- Carries the ring magnet of the small generator that feeds a large alternator's voltage regulator. It sits on the outer end of the shaft, beyond the bearing.
- Datum: the shaft's shoulder, 70 mm in diameter. From there a ground seat of 50.05 mm runs 43 mm to the end.
- The magnet has eight poles, measures 120 mm outside, 100.1 mm inside and 40 mm long, and is glued on. It needs a path for its flux on the inside.
- Output is 109 V and 2.5 A in three phases, 472 VA. At 1800 rpm that takes 2.5 N m.
- It runs 1 mm from its stator, so it must run true.
- For a bearing change, fitters draw it off the shaft before they remove the end bracket.
- 400 a year.

The hub is a plain ring of C45, 100 mm outside, 50 mm inside and 40 mm long, as long as the magnet. Its 25 mm of solid steel leads the flux from pole to pole. It is turned from bar, and its bore is ground so that the magnet runs true in the 1 mm gap.

The seat is 0.05 mm larger than the bore. That gives about 79 MPa of pressure, and with friction of 0.12 it holds over 1000 N m. The generator needs 2.5, so there is no key. Chamfers of 1.5 mm help the hub on to the shaft and into the magnet.

Such a grip needs about 55 kN to pull off. Two M8 threads, 16 mm deep, face outward on a 75 mm circle, midway between bore and rim. Each screw then sees 27,500 / 36.6 = 750 MPa, so the puller needs screws of class 10.9 or better.

CAD program (FreeCAD, mm):

```python
"""Pilot hub. X is the shaft's axis: the shaft's shoulder lies at x = -1205, and the hub's outer face at x = -1245."""

from math import cos, radians, sin
import FreeCAD as App
import Part
from FreeCAD import Vector


def circle(diameter, count, start=0):
    return [(diameter / 2 * cos(radians(start + 360 * i / count)), diameter / 2 * sin(radians(start + 360 * i / count))) for i in range(count)]


X = Vector(1, 0, 0)
LEAD_IN = 1.5
PILOT_X = (-1245, -1205)
PILOT_HUB_D = 100
PILOT_SEAT = 50


def rounds(diameter, span, bore):
    """A ring along X."""
    start, length = Vector(span[0], 0, 0), span[1] - span[0]
    ring = Part.makeCylinder(diameter / 2, length, start, X)
    return ring.cut(Part.makeCylinder(bore / 2, length, start, X))


def drill(work, spots, diameter, depth, point=False):
    """Holes from their seats down; a blind one ends in the drill's point."""
    radius = diameter / 2
    for spot in spots:
        bit = Part.makeCylinder(radius, depth, spot, X)
        if point:
            bit = bit.fuse(Part.makeCone(radius, 0, 0.6 * radius, spot + X * depth, X))
        work = work.cut(bit)
    return work


PULLER_HOLES = [Vector(PILOT_X[0], y, z) for y, z in circle((PILOT_HUB_D + PILOT_SEAT) / 2, 2)]  # draw the pilot off before the end bracket
PULLER_TAP = 16

hub = rounds(PILOT_HUB_D, PILOT_X, bore=PILOT_SEAT)
hub = hub.makeChamfer(LEAD_IN, [e for e in hub.Edges if isinstance(e.Curve, Part.Circle)])
hub = drill(hub, PULLER_HOLES, 8, PULLER_TAP)
hub = drill(hub, PULLER_HOLES, 6.8, PULLER_TAP + 5, point=True)

result = hub.removeSplitter()
Part.show(result)
```
